A 500 kVA generator stands on a welded box about 600 mm high. This part closes the box at each end, across the shaft.

- It stands on a deck 890 mm wide and carries a top plate of the same width. The clear height between them is 598 mm.
- Two long walls, 15 mm thick and centred 215 mm either side of the shaft's line, butt against its inner face.
- The generator weighs an estimated 24 kN. A short circuit twists it about the shaft with an estimated 40 kN m. Its bolts are 710 mm apart across the shaft, so one side is pressed down with 56 kN more, and the other pulled up.
- The box must stay square under this twist.
- The generator's warm air comes down between the long walls and must leave by a window at the back, not at the ends, above which fresh air is drawn in.
- Damp house, up to 40 °C.
- 60 a year.

Two long walls alone would let the stand lean sideways when the generator twists. A full plate across each end stops that, because it would have to shear in its own plane. I cut it from 20 mm S235 plate, 880 × 598 mm, and weld it to deck, walls and top.

The worst side carries half the weight and the short circuit's share: 12 + 56 = 68 kN. Even if only the strip outside the wall of one end bore this, the stress would be 68,000 / (217 × 20) = 16 MPa.

The plate has no opening. It therefore also closes the air's way between the walls, and the warm air has to go to the back window.

It is 5 mm narrower than deck and top on each side, which leaves a ledge for the welds. All its edges are straight, so it needs no machining after cutting. Paint goes on with the whole base.

The model, in CadQuery:

```python
"""Plinth end, drawn lying flat: x runs across the shaft from its line, y up from the deck, z through the thickness."""

import cadquery as cq

RIB_T = 20
DECK_Z = 190
BASE_Y = 445
PLINTH_Z = 838
PLINTH_TOP_T = 30
PLINTH_PAD_T = 20
PLINTH_H = PLINTH_Z - PLINTH_PAD_T - PLINTH_TOP_T - DECK_Z
SETBACK = 5  # of this plate, from the side edges of deck and top

result = cq.Workplane("XY").box(
    2 * (BASE_Y - SETBACK), PLINTH_H, RIB_T, centered=(True, False, False)
)
```
